- Seals an oil burner's flange against the end plate of its combustion drum.
- Datum: burner axis.
- Burner flange: flat steel disc, 180 mm across and 3 mm thick, with an 80 mm blast tube passing through the joint.
- Drum end plate: 2 mm stainless steel with an 84 mm opening, and four M6 studs on a 72 mm radius, 90 degrees apart. Other parts are welded to it, so it won't be quite flat.
- Clamped by four nuts on those studs.
- The flange runs at perhaps 90 to 135 °C, but the inner edge faces the flame side of a drum at 550 °C or more. Gas pressure is below 0.01 bar.
- Replaced whenever the burner is taken off. 1,000 a year, plus spares.

Pressure is almost nothing here; heat and an uneven plate are the problem. Rubber or paper would char at the inner edge, so I use ceramic fibre rated for 1200 °C. It must be the alkaline earth silicate kind: the dust of ordinary aluminosilicate fibre is classed as a carcinogen, and someone handles this gasket every time the burner comes off. Whoever scrapes off an old one still wears a dust mask.

It is 3 mm thick, and the nuts squeeze it to about 2.1 mm. That 0.9 mm takes up the waviness that welding leaves in the end plate. A thin hard gasket would bridge the low spots and leak.

The outside follows the flange at 180 mm. The 84 mm bore matches the opening in the plate and clears the blast tube by 2 mm all round, so the tube doesn't drag on soft fibre as the burner goes in. The stud holes are 6.6 mm, with 14.7 mm of material outside them, so they don't tear in handling. A steel-rule die cuts each one in a single stroke, which also keeps spares cheap.

CAD program (FreeCAD, mm):

```python
"""Burner gasket."""

import FreeCAD as App
import Part
from FreeCAD import Vector

STUD_HOLE = 6.6  # for M6
GASKET_T = 3
BURNER_D = 180
THROAT = 84
BURNER_STUDS = (72, 4)  # pitch radius, count

gasket = Part.makeCylinder(BURNER_D / 2, GASKET_T)
holes = [Part.makeCylinder(THROAT / 2, GASKET_T)]

pitch_radius, count = BURNER_STUDS
for i in range(count):
    hole = Part.makeCylinder(STUD_HOLE / 2, GASKET_T, Vector(pitch_radius, 0, 0))
    hole.rotate(Vector(0, 0, 0), Vector(0, 0, 1), i * 360 / count)
    holes.append(hole)

result = gasket.cut(holes)
Part.show(result)
```
